A blower has two silencers, each with an aluminium casing clamped by its open rim against a flat face, both machined. Design the seal for this joint.

- The rim is 100 × 76 mm outside and 3 mm wide, with flat sides and roof and a shallow keel.
- A pilot on the flat face stands inside the rim, 0.2 mm clear of it all round.
- Two long M6 screws inside the casing pull it down with 8 kN each. They must stay tight without retightening.
- The joint has 0.5 mm of height for the seal.
- One silencer sees up to 50 kPa of pressure, the other up to 50 kPa of vacuum.
- The metal may reach 110 °C. The air must stay free of oil.
- Casings are taken off now and then to change the foam inside.
- 6,000 pieces a year.

The narrow rim sets the material. It is about 290 mm round and 3 mm wide, so the screws press the seal with 16,000 / (290 × 3) = 18 MPa. Soft rubber would be squeezed out of the joint at that pressure, and the screws would lose their pull. Compressed aramid fibre sheet carries it, stands 110 °C and needs no oil or paste.

The sheet is 0.5 mm thick, the height the joint allows. On two machined faces it has little unevenness to fill, and a thin sheet also settles less under the screws.

The outside follows the rim. The opening lies midway between pilot and casing wall, 0.1 mm from each. The gasket therefore drops over the pilot, is centred by it and still covers the full width of the rim.

The screws run inside the casing, so the ring needs no holes. It is blanked from flat sheet with a matched punch and die, which must hold the opening to ±0.1 mm across. A steel-rule die would be cheaper, but it is only good to about ±0.25 mm, and the gasket has just 0.2 mm of play across the pilot: some would not go over it. At 6,000 pieces a year the dearer tool adds little to each.

The model, in build123d:

```python
"""Casing gasket."""

from build123d import *

FIBRE_T = 0.5
SECTION = [(50, 23, 6), (29, 37, 6), (-29, 37, 6), (-50, 23, 6), (-50, -23, 6), (0, -41, 30), (50, -23, 6)]
CASING_WALL = 3
PILOT_PLAY = 0.2
UP = (0, 0, 1)


def outline(points):
    """A face through (x, y) corners; a third number rounds that corner."""
    with BuildSketch() as s:
        Polygon(*[p[:2] for p in points], align=None)
        for p in points:
            if len(p) > 2:
                fillet(s.vertices().sort_by_distance((*p[:2], 0))[0], p[2])
    return s.sketch


def casing_mouth(play=0):
    """The corners of a casing's inside at its open end, or of what goes in with this play."""
    corners, inset, points = [], CASING_WALL + play, [Vector(p[:2]) for p in SECTION]
    for before, at, after, (_, _, r) in zip(points[-1:] + points, points, points[1:] + points, SECTION):
        a, b = (Vector(UP).cross(side).normalized() for side in (at - before, after - at))
        corner = at + (a + b) * inset / (1 + a.dot(b))
        corners.append((corner.X, corner.Y, r + 1.5 - inset))
    return corners


with BuildPart() as p:
    extrude(outline(SECTION) - outline(casing_mouth(PILOT_PLAY / 2)), FIBRE_T)

result = p.part
```
